On our tricycle robot, an upright strip has to carry a handlebar that lies across it. The kit's holes all run square to a plate, so we need a piece that turns the hole direction by 90 degrees.

Datum: centre of the handlebar's middle hole, on the bar's front face. x forward, y up, z to the right.
- Handlebar: strip 6 mm thick and 11.9 high, behind x 0, reaching 42 mm to each side. One rivet along x.
- Column: strip 6 mm thick and 11.9 wide, on the left of z 0, with its rounded top at y −6.05. Two rivets along z, at y −12 and −24.
- All rivets use the kit hole: 7.2 mm, recessed 9.4 x 2 mm at both ends, through 6 mm.

The bar must not turn on its single rivet. A child may lift the whole robot, 5 N, by one end of it. 20,000 a year.

Two rivets in line fix the piece to the column, so its lower part is simply a 6 mm plate with two kit holes. On top sits a round head, 12 mm across, whose hole runs forward and takes the handlebar's rivet.

One rivet can't stop the bar from turning, so the plate ends in a shoulder at y −6, right under the bar's lower edge. It stops the right end from dropping; the column's top does the same on the left. With 5 N at the bar's end, the shoulder's outer edge sees 5 x 42 / 6 = 35 N.

The head's rear face is a leaf 1.8 mm thick, freed by a 1 mm slot and cut with 14 fine radial grooves.

It is moulded in ABS. The mould halves form the two holes in line and the slot, and two side cores form the head with its crosswise hole.

CAD program (CadQuery, mm):

```python
"""Stem joint. Two holes in line, and a head turned across them with a toothed leaf. The handlebar lies on its shoulder and can't turn."""

from math import sqrt
import cadquery as cq

PITCH = 12
LAYER = 6  # thickness of a plate
EDGE_GAP = 0.1  # between plates that lie edge to edge
HOLE_D, RECESS_D, RECESS_H = 7.2, 9.4, 2
LEAD_IN = 0.25
DIMPLE_D, DIMPLE_H = 1.5, 0.3
HALF = (PITCH - EDGE_GAP) / 2  # from a hole to the plate's edge
LEAF_T, LEAF_SLOT, LEAF_DEPTH, LEAF_TEETH, LEAF_ARC, TOOTH_D = 1.8, 1, 9.5, 14, 292.5, 1.2
FIT = 0.1  # a side, between mouldings


def hole(d=HOLE_D, recess_d=RECESS_D, recess_h=RECESS_H, t=LAYER):
    """A kit hole through a plate that lies about z = 0, recessed at both ends."""
    top = [(d / 2, t / 2 - recess_h), (recess_d / 2, t / 2 - recess_h), (recess_d / 2, t / 2 - LEAD_IN), (recess_d / 2 + LEAD_IN, t / 2), (0, t / 2)]
    bottom = [(r, -z) for r, z in reversed(top)]
    return cq.Workplane("XZ").polyline(bottom + top).close().revolve(360, (0, 0, 0), (0, 1, 0))


def dimple():
    """A small round hollow under a face at z = 0."""
    return cq.Workplane(obj=cq.Solid.makeCone(DIMPLE_D / 2, DIMPLE_D / 2 - DIMPLE_H, DIMPLE_H, dir=cq.Vector(0, 0, -1)))


def leg_outline(plane, length):
    """One leg of an angle: square at the corner, where x = 0, and rounded at its end."""
    return (
        cq.Workplane(plane)
        .moveTo(0, -HALF)
        .lineTo(length - HALF, -HALF)
        .threePointArc((length, 0), (length - HALF, HALF))
        .lineTo(0, HALF)
        .close()
    )


plate = leg_outline(cq.Plane((0, -PITCH / 2, 0), (0, -1, 0), (0, 0, 1)), 1.5 * PITCH + HALF).extrude(LAYER)
head = (
    cq.Workplane("YZ")
    .moveTo(0, LAYER)
    .lineTo(-PITCH / 2, LAYER)
    .lineTo(-PITCH / 2, 0)
    .threePointArc((LAYER / sqrt(2), -LAYER / sqrt(2)), (0, LAYER))
    .close()
    .extrude(HALF)
)
slot = (
    cq.Workplane("XY")
    .center(LEAF_T + LEAF_SLOT / 2, LAYER)
    .slot2D(2 * LEAF_DEPTH, LEAF_SLOT, 90)
    .extrude(LAYER, both=True)
)
tooth = (
    cq.Workplane("XY")
    .box(2 * (LAYER - RECESS_D / 2) + 2 * FIT, TOOTH_D / 2, TOOTH_D / 2)
    .rotate((0, 0, 0), (1, 0, 0), 45)
    .val()
)
teeth = (
    cq.Workplane("YZ")
    .polarArray(RECESS_D / 2, -LEAF_ARC / 2, LEAF_ARC, LEAF_TEETH)
    .eachpoint(lambda loc: tooth.moved(loc), True)
)

result = (
    plate.union(head)
    .cut(hole().translate((0, -PITCH, LAYER / 2)))
    .cut(hole().translate((0, -2 * PITCH, LAYER / 2)))
    .cut(hole().rotate((0, 0, 0), (0, 1, 0), 90).translate((LAYER / 2, 0, 0)))
    .cut(slot)
    .cut(teeth)
    .cut(dimple().translate((HALF / 2, -PITCH / 2 - 0.4, LAYER)))
)
```
